A toy dinosaur's lower jaw comes in two halves. The left half carries the hinge and the drive; this one completes the mouth. The datum is the hinge axis and the toy's middle plane; x runs rearward, y up and z outward to the right, in mm.

1. The left half has a chin recess with a straight seat 3.3 deep, from y -5.0 to -0.2; behind the seat it runs on, 0.05 smaller all round. It runs from x -25.6 forward to -30.7 at its lower edge and to -32.0 at its upper edge.
2. On the right, a link's hub 7.2 across turns on the hinge axis from z 13.2 to 19.0. The jaw must run on it without being driven by it.
3. The gearbox fills the space inside z 13.0 beside the hinge. A flange on the link stands at z 19.0.
4. The jaw swings through 42 degrees about once a second.
5. It hangs ahead of the toy's feet, so every gram counts.
6. A child joins the halves by hand.
7. 200,000 a year.

Weight ahead of the feet tips the toy, so this is a thin ABS shell with walls of 1.05 mm behind the chin, moulded with a straight pull to the side.

All drive comes through the chin. A tongue 3.0 long fits the seat in the left half's recess and is 0.02 larger on each side, so it presses in and carries the half without a catch. Its tapered outline fits only one way up. I core it through to walls of about 1.1, which saves weight. The core can't widen again behind the tongue, so most of the chin's own walls stay 2.2 to 2.8 thick, over twice the cheek's. That costs about 0.3 g at the worst place, and they can sink; the gate must therefore be at the chin, so that the thick walls can still be packed after the thin ones have frozen.

At the hinge the half needs guidance but no bearing of its own. An open fork, 7.5 across on the 7.2 hub, steadies the cheek while the link turns inside it at its own angle. It is open to the rear and below. The cheek lies between z 13.2 and 18.8, with 0.2 to the gearbox and 0.2 to the link's flange.

The part in FreeCAD (millimetres):

```python
"""Jaw right. The functions draw it with z outward; the last step mirrors it, so the finished part's outer side faces -z and its tongue +z."""

import math
import FreeCAD as App
import Part
from FreeCAD import Vector

ON = None  # in an outline: (x, y) is a sharp corner, (x, y, r) a rounded one, (x, y, ON) a point on a curve
DRAFT = 1  # degrees
FINE_DRAFT = 0.6  # on pegs, bosses and ribs
BLEND = 0.6  # in the inside corners of shells
RIB = 1.1
PRESS = 0.04  # interference of the tongue over its full width, half on each side
PLAY = 0.2  # end float and running clearance
BLOCK_W = 13
JAW_IN = BLOCK_W + PLAY
JAW_OUT = 18.8
JAW_WALL = 1.05  # jaw and head are kept light, as they hang ahead of the toes
JAW_TOP = 0.8
JAW_BOTTOM = -6
JAW_SIDE = [(-36, JAW_BOTTOM), (-1.2, JAW_BOTTOM, 5), (3.1, -2.6, 2), (3.1, 8.4, 1.6), (-5.7, 8.1, 1), (-11.5, -1.6, 0.8), (-13.3, JAW_TOP, 0.9), (-36, JAW_TOP)]
JAW_PLAN = [(-33.5, -1), (-32.8, 8, ON), (-30.3, 16, 1.6), (-20, 17.7, ON), (-8, JAW_OUT, 20), (6, JAW_OUT), (6, -1)]
CHIN_LEAN = 1.9
CHIN_BACK = -24
MOUTH = [(CHIN_BACK - 0.6, -3), (CHIN_BACK, 11, 1), (-11, JAW_IN), (40, JAW_IN), (40, -3)]
CHIN_SOCKET = [(-30.7, -5, 0.4), (-25.6, -5, 0.4), (-25.6, -0.2, 0.4), (-32, -0.2, 0.4)]
CHIN_TONGUE = 3
JAW_SOCKET = (-15.6, -2.6, 2.4)
LINK_HUB_D = 7.2  # the right leg has a link in place of a jaw lever
HEAD_EDGE = 0.5


def lean(height, draft=DRAFT):
    return abs(height) * math.tan(math.radians(draft))


def spline(points, **tangents):
    curve = Part.BSplineCurve()
    curve.interpolate(Points=points, **tangents)
    return curve.toShape()


def shortened(edge, a, b):
    """The edge without a length a at its start and b at its end."""
    first = edge.getParameterByLength(a) if a else edge.FirstParameter
    last = edge.getParameterByLength(edge.Length - b) if b else edge.LastParameter
    return edge.Curve.toShape(first, last)


def outline(points, z=0, inset=0):
    """The wire at height z that lies inset inside these points."""
    flat = [Vector(p[0], p[1], z) for p in points]
    count = len(flat)
    hand = math.copysign(1, sum(flat[k - 1].x * flat[k].y - flat[k - 1].y * flat[k].x for k in range(count)))
    inward = [Vector(0, 0, hand).cross((flat[k] - flat[k - 1]).normalize()) for k in range(count)]
    flat = [p + (a + b) * (inset / (1 + a.dot(b))) for p, a, b in zip(flat, inward, inward[1:] + inward[:1])]
    corners = [k for k, p in enumerate(points) if len(p) == 2 or p[2] is not ON]
    runs = [[flat[k % count] for k in range(a, b + 1 + count * (b <= a))] for a, b in zip(corners, corners[1:] + corners[:1])]
    sides = [Part.LineSegment(*run).toShape() if len(run) == 2 else spline(run) for run in runs]
    cuts = []
    for k, before, after in zip(corners, sides[-1:] + sides[:-1], sides):
        t0, t1 = before.tangentAt(before.LastParameter), after.tangentAt(after.FirstParameter)
        bend = math.atan2(t0.cross(t1).z, t0.dot(t1))
        radius = max(points[k][2] - inset * math.copysign(1, bend * hand), 0.15) if len(points[k]) > 2 else 0
        cuts.append(min(radius * math.tan(abs(bend) / 2), 0.49 * before.Length, 0.49 * after.Length))
    sides = [shortened(s, a, b) if a or b else s for s, a, b in zip(sides, cuts, cuts[1:] + cuts[:1])]
    edges = []
    for k, cut, before, after in zip(corners, cuts, sides[-1:] + sides[:-1], sides):
        if cut:
            start, end = before.valueAt(before.LastParameter), after.valueAt(after.FirstParameter)
            t0, t1 = before.tangentAt(before.LastParameter), after.tangentAt(after.FirstParameter)
            if isinstance(before.Curve, Part.Line) and isinstance(after.Curve, Part.Line):
                chord = (start + end) * 0.5
                c = math.cos(t0.getAngle(t1) / 2)
                edges.append(Part.Arc(start, chord + (flat[k] - chord) * (c / (1 + c)), end).toShape())
            else:
                edges.append(spline([start, end], InitialTangent=t0, FinalTangent=t1))
        edges.append(after)
    return Part.Wire(edges)


def upright(wire):
    """Turns a drawing from (X, Y) to (X, Z)."""
    return wire.rotated(Vector(0, 0, 0), Vector(1, 0, 0), 90)


def prism(points, z0, z1, inset=0, draft=DRAFT, bevel=0):
    """An outline drawn from z0 to z1; it narrows by the draft and may end in a bevel."""
    levels = [(z0, inset), (z1 - math.copysign(bevel, z1 - z0), inset + lean(abs(z1 - z0) - bevel, draft))]
    if bevel:
        levels.append((z1, levels[1][1] + bevel))
    return Part.makeLoft([outline(points, *level) for level in levels], True, True)


def fuller(points, more):
    """The same outline with larger corner radii."""
    return [(*p[:2], p[2] + more) if len(p) > 2 and p[2] is not ON else p for p in points]


def post(at, d, z0, z1, draft=FINE_DRAFT):
    """A round boss, pin or core that is d across at z0 and narrows toward z1."""
    return Part.makeCone(d / 2, d / 2 - lean(z1 - z0, draft), abs(z1 - z0), Vector(at[0], at[1], z0), Vector(0, 0, math.copysign(1, z1 - z0)))


def oblong(x0, x1, y0, y1):
    return [(x0, y0), (x1, y0), (x1, y1), (x0, y1)]


def across(points, reach=60):
    """A side view (X, Z), drawn through the whole width."""
    return Part.Face(upright(outline(points, -reach))).extrude(Vector(0, -2 * reach, 0))


def jaw_body(inset=0, more=0):
    """The side view, cut to the plan view, whose front leans back toward the chin."""
    plans = []
    for y in (JAW_BOTTOM - 1, JAW_TOP + 9):
        back = CHIN_LEAN * (JAW_TOP - y) / (JAW_TOP - JAW_BOTTOM)
        plans.append(upright(outline([(p[0] + back * (p[0] < CHIN_BACK), *p[1:]) for p in JAW_PLAN], -y, inset)))
    side = prism(fuller(JAW_SIDE, more), 0, JAW_OUT + 1, inset - lean(JAW_IN, FINE_DRAFT), FINE_DRAFT)
    return side.common(Part.makeLoft(plans, True, True)).Solids[0]


def chin_pockets():
    """The right chin is cored through its tongue."""
    seat = CHIN_TONGUE + 0.3
    return [prism(CHIN_SOCKET, -CHIN_TONGUE, seat, RIB, FINE_DRAFT), prism(CHIN_SOCKET, seat, JAW_OUT, RIB + 0.1, FINE_DRAFT).common(jaw_body(JAW_WALL))]


def jaw_room():
    """The hollow of a cheek, rounded where the flanges meet its side."""
    room = jaw_body(JAW_WALL, BLEND + 0.5).common(prism(oblong(CHIN_BACK + 0.1, 9, -9, 12), 5, JAW_OUT)).Solids[0]
    return room.makeFillet(JAW_WALL / 2, sharp(room, [e for e in room.Edges if e.BoundBox.ZMin > 14 and e.CenterOfMass.x > CHIN_BACK + 0.5]))


def jaw_half():
    hub_d = LINK_HUB_D + 0.4 + 2 * RIB
    jaw = jaw_body()
    soft = [e for e in jaw.Edges if e.CenterOfMass.z > 1 and e.BoundBox.ZMax > 14 and (e.BoundBox.ZMin > 14 or e.CenterOfMass.x < CHIN_BACK)]
    jaw = jaw.makeFillet(HEAD_EDGE, sharp(jaw, soft))
    jaw = jaw.cut(across(MOUTH))
    jaw = jaw.cut(jaw_room().cut(post((0, 0), hub_d, JAW_OUT, 5)).cut(post(JAW_SOCKET, JAW_SOCKET[2] + 2.6, JAW_OUT, 5)))
    jaw = jaw.cut(post(JAW_SOCKET, JAW_SOCKET[2], 10, JAW_OUT - 2.2))
    jaw = jaw.fuse(prism(CHIN_SOCKET, 0, -CHIN_TONGUE, -PRESS / 2, 0, 0.3)).removeSplitter()
    fork = (LINK_HUB_D + 0.3) / 2
    jaw = jaw.cut(post((0, 0), 2 * fork, JAW_IN, JAW_OUT + 1, -FINE_DRAFT))
    jaw = jaw.cut(prism(oblong(0.3, 9, -9, fork - 0.5), JAW_IN, JAW_OUT + 1, draft=-FINE_DRAFT))
    for pocket in chin_pockets():
        jaw = jaw.cut(pocket)
    return jaw


def sharp(part, edges):
    """Those of the edges at which the faces meet at an angle."""
    def folded(edge):
        middle = edge.valueAt((edge.FirstParameter + edge.LastParameter) / 2)
        a, b = (face.normalAt(*face.Surface.parameter(middle)) for face in part.Faces if any(edge.isSame(e) for e in face.Edges))
        return math.degrees(a.getAngle(b)) > 10
    return [edge for edge in edges if folded(edge)]


part = jaw_half()

result = part.mirror(Vector(0, 0, 0), Vector(0, 0, 1))
Part.show(result)
```
